- Snaps over the lip of a drone's 4.5 kg battery as it drops home, and lets go to a thumb.
- Datum: height from the bay's floor; distance forward from the lip's catching edge.
- The lip's top is 81.6 mm up. Ahead of the edge is a slot 28 mm wide and 9.3 mm deep, through which the latch may rise.
- Two M3 screws pass through the bay's floor, 14 mm apart and 9.7 mm behind the edge.
- Someone may lift the empty aircraft by its battery: 140 N upward on the latch.
- Release force below 10 N, many times a day, in gloves.
- Sun, rain and fertiliser.
- One per aircraft, 300 a year.

A spring and a hook in one piece suit a latch that is washed and used daily, so I mould it in PA6-GF30. The parting plane lies at mid-width, with 0.6 degrees of draft each way. The two screw holes lie across the draw, so they are drilled after moulding.

The stalk is 25 mm wide and 3 mm thick. The barb overlaps the lip by 2.7 mm, with 0.4 mm of play above it. At 6000 MPa, a thumb at the tip needs about 4 to 5 N to clear it. A ramp above the barb lets the descending battery push the latch aside.

The stalk's root stands 5 mm further back than its upper part, slightly behind the line of pull. An upward pull therefore draws the barb further in. The weakest place is the foot at its screw holes: 140 N on an 8.4 mm lever gives about 43 MPa.

The part in FreeCAD (millimetres):

```python
"""Battery latch. Glass-filled, it takes 5 N of a thumb to free. Its root stands on the barb's side, so that a pull draws the barb further in"""

import math
import FreeCAD as App
import Part
from FreeCAD import Vector

TANK_TOP, NUT_HEAD = 341, 3
FLOOR_T, DECK_T, FRAME_GAP = 1.5, 1.2, 55
FLOOR_Z = TANK_TOP + NUT_HEAD
FRAME_Z = FLOOR_Z + FLOOR_T
DECK_Z = FRAME_Z + FRAME_GAP
DECK_TOP = DECK_Z + DECK_T
SKIN = 1.6
GASKET_GAP = 2
THINNED = 0.85  # share of the skin that forming leaves where it stretches most
HOOD_ROOF = THINNED * SKIN
WELL_FLANGE_T = 2.5
WELL_Z = DECK_TOP + FRAME_GAP
HOOD_TOP = WELL_Z + WELL_FLANGE_T + GASKET_GAP + HOOD_ROOF
BAY_Z = 386
ROOF_Z, ROOF_T = HOOD_TOP + 1, 4
LATCH_Y = 81
LATCH_T = 3
LATCH_W = 25
LATCH_BARB = 3
LATCH_ROOT = 394
LATCH_TIP = 483
LATCH_LEAN, LATCH_PLAY, LATCH_LEAD, LATCH_DRAFT, LATCH_SCREWS = 5, 0.4, 2.7, 0.6, [(-7, 71), (7, 71)]
CLEAR = {3: 3.4, 4: 4.5, 5: 5.5, 6: 6.6, 8: 9}


def tan(degrees):
    return math.tan(math.radians(degrees))


def outline(corners, inset=0.0):
    """A face from corners (x, y, radius), given counter-clockwise, with every side moved inward by inset."""
    points = [Vector(c[0], c[1], 0) for c in corners]
    edges, ends = [], []
    for k, point in enumerate(points):
        a = (point - points[k - 1]).normalize()
        b = (points[(k + 1) % len(points)] - point).normalize()
        turn = math.atan2(a.cross(b).z, a.dot(b))
        inward = Vector(-(a + b).y, (a + b).x, 0).normalize()
        point = point + inward * (inset / math.cos(turn / 2))
        radius = corners[k][2] - math.copysign(1, turn) * inset if len(corners[k]) > 2 else 0
        reach = max(radius, 0) * math.tan(abs(turn) / 2)
        middle = point + inward * (math.copysign(radius, turn) * (1 / math.cos(turn / 2) - 1))
        ends.append((point - a * reach, middle, point + b * reach))
    for (start, middle, end), (following, _, _) in zip(ends, ends[1:] + ends[:1]):
        if (end - start).Length > 1e-6:
            edges.append(Part.Arc(start, middle, end).toShape())
        if (following - end).Length > 1e-6:
            edges.append(Part.LineSegment(end, following).toShape())
    return Part.Face(Part.Wire(edges))


def drafted(face, z0, z1, grow0, grow1):
    """A solid between two heights from an outline that grows from one to the other."""
    wires = [face(grow).OuterWire.translated(Vector(0, 0, z)) for z, grow in ((z0, grow0), (z1, grow1))]
    return Part.makeLoft(wires, True, True)


def latch_plan(inset=0.0):
    """x runs forward, with the lip's catching edge at x = 80.7, and y is the height above the bay's floor. The ramp runs from the barb up to the tip."""
    back, catch, tip, toe = LATCH_Y + LATCH_T, ROOF_Z + ROOF_T + LATCH_PLAY - BAY_Z, LATCH_TIP - BAY_Z, LATCH_SCREWS[0][1] - 5
    root, knee, lead = LATCH_ROOT - BAY_Z, ROOF_Z - 2 - BAY_Z, LATCH_Y + LATCH_LEAD
    return outline([(toe, 0), (back - LATCH_LEAN, 0, 1), (back - LATCH_LEAN, root), (back, knee), (back, catch + 8), (lead + 1.8, tip, 0.6), (lead, tip, 0.6), (LATCH_Y - LATCH_BARB, catch + 1),
                    (LATCH_Y - LATCH_BARB, catch), (LATCH_Y, catch), (LATCH_Y, knee), (LATCH_Y - LATCH_LEAN, root), (LATCH_Y - LATCH_LEAN, LATCH_T, 1.5), (toe, LATCH_T, 1)], inset)


def latch_blank():
    """Drafted both ways from its middle."""
    halves = [drafted(lambda grow: latch_plan(-grow), 0, s * LATCH_W / 2, 0, -LATCH_W / 2 * tan(LATCH_DRAFT))
              for s in (-1, 1)]
    return halves[0].fuse(halves[1])


LATCH_HOLES = [Part.makeCylinder(CLEAR[3] / 2, LATCH_T, Vector(y, 0, x), Vector(0, 1, 0)) for x, y in LATCH_SCREWS]

latch = latch_blank()
for hole in LATCH_HOLES:
    latch = latch.cut(hole)

result = latch
Part.show(result)
```
